Two identical spring-loaded valves in a kerosene lantern, one for fuel and one for pump air, each need a soft seal on their plunger, so 40,000 a year. The plunger has a neck 1.8 mm in diameter and 1.6 mm long, between a shoulder 6 mm across flats and a retaining head of 2.3 mm. The seal must be pushed on over that head and stay on without glue. It closes against a brass nose, 4 mm outside and 3 mm bore, on the same axis. The plunger runs in a 7.3 mm bore with about 0.2 mm of play a side, and the flow passes round the seal. The spring closes with about 0.65 N; tank pressure of up to 3 bar adds roughly 3 N.

With so little closing force the seal has to be soft, and it lives in kerosene: nitrile rubber. A plain ring, die cut from 1.5 mm sheet, fills the neck's length but for 0.1 mm.

Its bore is 1.5 mm, so it is stretched by 0.3 mm on the neck. That grips the plunger and stops leakage along it, and the 2.3 mm head keeps the ring from being drawn off.

The outside is 5.5 mm. This covers the 4 mm nose by 0.75 mm all round, more than the plunger's play, while the shoulder still backs the ring fully. Some 0.9 mm stays open to the bore for the flow.

The nose may sink in by up to 0.25 mm, a sixth of the thickness. Spring and pressure give about 3.5 N on the nose's 5.5 mm², or 0.6 MPa, twice the pressure to be held.

CAD program (FreeCAD, mm):

```python
"""Valve seal."""

import FreeCAD as App
import Part
from FreeCAD import Vector

SEAL_D, SEAL_BORE, SEAL_T, SEAL_SQUEEZE = 5.5, 1.5, 1.5, 0.25
SEAL_Z = SEAL_SQUEEZE - SEAL_T

base = Vector(0, 0, SEAL_Z)
disc = Part.makeCylinder(SEAL_D / 2, SEAL_T, base)
bore = Part.makeCylinder(SEAL_BORE / 2, SEAL_T, base)

result = disc.cut(bore)
Part.show(result)
```
